Twelve M12 bolts hold the robot's forearm to its roll gearbox, on a circle of 110, each tightened to 55 kN. Their heads are 18 across. They would bear on a pad of cast aluminium, 32 thick and 120 across, with a bore of 70 and bolt holes of 13.5, which should see no more than 130 N/mm². Put something between that spreads the force. The pad's face and its bore's axis are the datum.

It has to be brought in through an opening 132 across, at the forearm's far end. A bundle of cables, 27 thick, runs through the middle and twists as the arm moves. The space is closed and dry. 300 a year.

Directly under a bolt head at most 111 mm² of aluminium would carry 55 kN, which is at least 495 N/mm². One steel ring under all twelve heads would use the whole pad if it stayed flat: 660 kN over about 5880 mm² gives 112.

C45 is hard enough for the heads. The ring is 128 across, because the heads reach 55 + 9 = 64 from the axis, and that still leaves 2 all round in the 132 opening. Its 66 bore covers the pad's inner edge and stays far from the cables; the edge on their side has a 2 mm chamfer. A ring 10 thick would spread the load between neighbouring bolts, but not inward. The bolts pull at 55 from the axis, and an evenly loaded pad pushes back at 47: these 8 mm would bend such a ring with 660 kN x 8 mm / 2π = 840 N m, or over 1600 N/mm², and C45 yields below 400. So the load would stay under the heads, from 46 out to the pad's edge at 60: 660 kN over about 3080 mm² is 214 N/mm², where 130 is allowed. The ring is therefore 60 thick, and weighs 3.7 kg. The same moment bends it with less than 80 N/mm² at its bore. It tilts by only 0.0004, which adds some 11 N/mm² at the pad's outer edge and makes 123. The forearm's designer is asked for bolts M12x110 in place of M12x60: 110 - 60 - 32 leaves 18 in the gearbox's threads.

The ring is turned from a sawn slice, its twelve 13 mm holes are drilled in a jig, and it is zinc plated. Under the heads the holes have a chamfer to 14 across, since the fillet below an M12 head may reach 13.7.

The part in build123d (millimetres):

```python
"""Clamp ring."""

import math
from typing import NamedTuple
from build123d import *

METRIC = {3: (0.5, 2.5, 3.4, 6.5), 4: (0.7, 3.3, 4.5, 8), 5: (0.8, 4.2, 5.5, 10), 6: (1, 5, 6.6, 11), 8: (1.25, 6.8, 9, 15), 10: (1.5, 8.5, 11, 18), 12: (1.75, 10.2, 13.5, 20), 16: (2, 14, 17.5, 26), 20: (2.5, 17.5, 22, 33)}


class Holes(NamedTuple):
    """Like holes in one face, whose Z points out of the metal."""
    face: Location
    points: list
    d: float
    depth: float
    through: bool = False
    pitch: float = 0  # tapped
    core: float = 0  # tap drill
    sink: tuple = ()  # counterbore: diameter, depth
    reamed: bool = False

    def places(self, lift=0):
        return [self.face * Pos(x, y, lift) for x, y in self.points]

    def heads(self, *frames, lift=0):
        """Where screw heads bear, on each of these copies of the piece."""
        return [frame * place for frame in frames or [ORIGIN] for place in self.places(lift - (self.sink[1] if self.sink else 0))]


class Groove(NamedTuple):
    """A turned groove, from the free diameter before its mouth to its floor."""
    mouth: float
    floor: float
    z0: float
    z1: float


class ORing(NamedTuple):
    """An O-ring with its middle at z, and its groove."""
    bore: int
    cord: int
    z: float
    groove: Groove


class Motor(NamedTuple):
    """AC servo motor. Its flange lies on z = 0, its shaft points to +z, its sockets to +y."""
    frame: float
    length: float
    flange: float
    pilot: float
    circle: float
    bolt: int
    shaft: float
    reach: float
    key: tuple  # DIN 6885: width, depth in the hub
    end_screw: int
    cap: tuple  # encoder cap: diameter, length
    bearing: tuple  # bore, outside, width
    ring: ORing  # in its flange


class Reducer(NamedTuple):
    """Two-stage cycloidal reducer. The carrier's mounting face lies on z = 0, the rest below it."""
    length: float
    flange: tuple  # case flange: diameter, front, back
    body: float
    nose: float  # the carrier stands so far out of the case
    carrier: float
    cheek: float  # thickness of the carrier's front flange
    bores: tuple  # through the front and the rear flange
    sun: float  # input gear
    cranks: float  # circle of the three crankshafts
    case_holes: Holes
    carrier_holes: Holes
    dowels: list  # they clock the carrier
    case_ring: ORing = None
    carrier_ring: ORing = None
    gear_seat: tuple = ()  # of a centre gear's bearing in the carrier: its face, diameter, depth
    ports: tuple = ()  # for the lubricant, in the case


def circle_of(d, count, start=0):
    return at_angles(d, [start + k * 360 / count for k in range(count)])


def at_angles(d, angles):
    return [(d / 2 * math.cos(math.radians(a)), d / 2 * math.sin(math.radians(a))) for a in angles]


def tapped(face, points, m, depth, through=False):
    return Holes(face, points, m, depth, through, *METRIC[m][:2])


def clear(face, points, m, depth, sink=0):
    return Holes(face, points, METRIC[m][2], depth, True, sink=(METRIC[m][3], sink) if sink else ())


def face_ring(bore, z=0, way=1):
    """A cord of 2, squeezed 25 %, in a face at z that looks up (1) or down (-1)."""
    return ORing(bore, 2, z - way * 0.5, Groove(bore + 4.7, bore - 0.7, *sorted((z, z - way * 1.5))))


def up(z):
    return Pos(0, 0, z)


OVER = Rot(180, 0, 0)
ORIGIN = Location()
ARM_MOTOR = Motor(110, 210, 10, 80, 125, 8, 19, 39.5, (6, 2.8), 6, (60, 45), (25, 52, 15), face_ring(85))  # A4, A5
WRIST_CARRIER_BEARING = (55, 72, 9)
A4_REDUCER = Reducer(92, (274, 60, 85), 222, 9, 190, 28, (42, 56), 54, 116, clear(up(-60), circle_of(250, 16, 11.25), 12, 25), tapped(ORIGIN, circle_of(110, 12), 12, 21), at_angles(156, [0]),
                     face_ring(230, -85, -1), ARM_MOTOR.ring, (up(-92) * OVER, *WRIST_CARRIER_BEARING[1:]))
ROOT_OPENING = 132
A4_BORE = 70
CLAMP_RING_THICK = 60
CLAMP_RING = [(A4_BORE - 4, 0, 0.5), (ROOT_OPENING - 4, 0, 0.5), (ROOT_OPENING - 4, CLAMP_RING_THICK, 0.5), (A4_BORE - 4, CLAMP_RING_THICK, 2)]  # spreads the bolts' 660 kN over the aluminium, to 123 N/mm2; a thin ring would bend, and load only the pad's outer part
CLAMP_RING_HOLES = Holes(up(CLAMP_RING_THICK), A4_REDUCER.carrier_holes.points, 13, CLAMP_RING_THICK, True)
CLAMP_RING_MOUTH = 14  # its holes are chamfered to this under the heads, whose fillet may reach 13.7


def corners(profile):
    """The (radius, z) points of a turned profile, with its chamfers."""
    points, out = [Vector(p[0] / 2, p[1]) for p in profile], []
    for k, p in enumerate(points):
        size = profile[k][2] if len(profile[k]) > 2 else 0
        out += [p + (q - p).normalized() * size for q in (points[k - 1], points[(k + 1) % len(points)])] if size else [p]
    return [(round(p.X, 4), round(p.Y, 4)) for p in out]


def half_section(profile):
    return Face(Wire.make_polygon([(r, 0, z) for r, z in corners(profile)]))


def turned(profile, at=ORIGIN):
    return at * Solid.revolve(half_section(profile), 360, Axis.Z)


def tube(inner, outer, z0, z1, at=ORIGIN):
    return turned([(inner, z0), (outer, z0), (outer, z1), (inner, z1)], at)


def drill(*groups):
    """Cuts these holes in the piece that is being built. A blind thread is drilled three pitches deeper."""
    for g in groups:
        d, depth = (g.core, g.depth + 3 * g.pitch) if g.pitch and not g.through else (g.d, g.depth + 0.2 * g.through)
        mouth, step = g.sink or ((g.d, g.depth) if d != g.d else (d, 0))
        profile = [(0, 0.2), (mouth, 0.2), *([(mouth, -step), (d, -step)] if step else []), (d, -depth), (0, -depth)]
        add([turned(profile, place) for place in g.places()], mode=Mode.SUBTRACT)


def groove(*grooves):
    """Cuts these grooves in the piece that is being built."""
    for g in grooves:
        add(tube(*sorted(g[:2]), g.z0, g.z1), mode=Mode.SUBTRACT)


def make_turned(profile, *holes, grooves=()):
    with BuildPart() as piece:
        revolve(half_section(profile), Axis.Z)
        groove(*grooves)
        drill(*holes)
    return piece.part


def make_clamp_ring():
    with BuildPart() as ring:
        add(make_turned(CLAMP_RING, CLAMP_RING_HOLES))
        add([turned([(0, 0.2), (CLAMP_RING_MOUTH + 0.4, 0.2), (CLAMP_RING_MOUTH - 2, -1), (0, -1)], place) for place in CLAMP_RING_HOLES.places()], mode=Mode.SUBTRACT)
    return ring.part


result = make_clamp_ring()
```
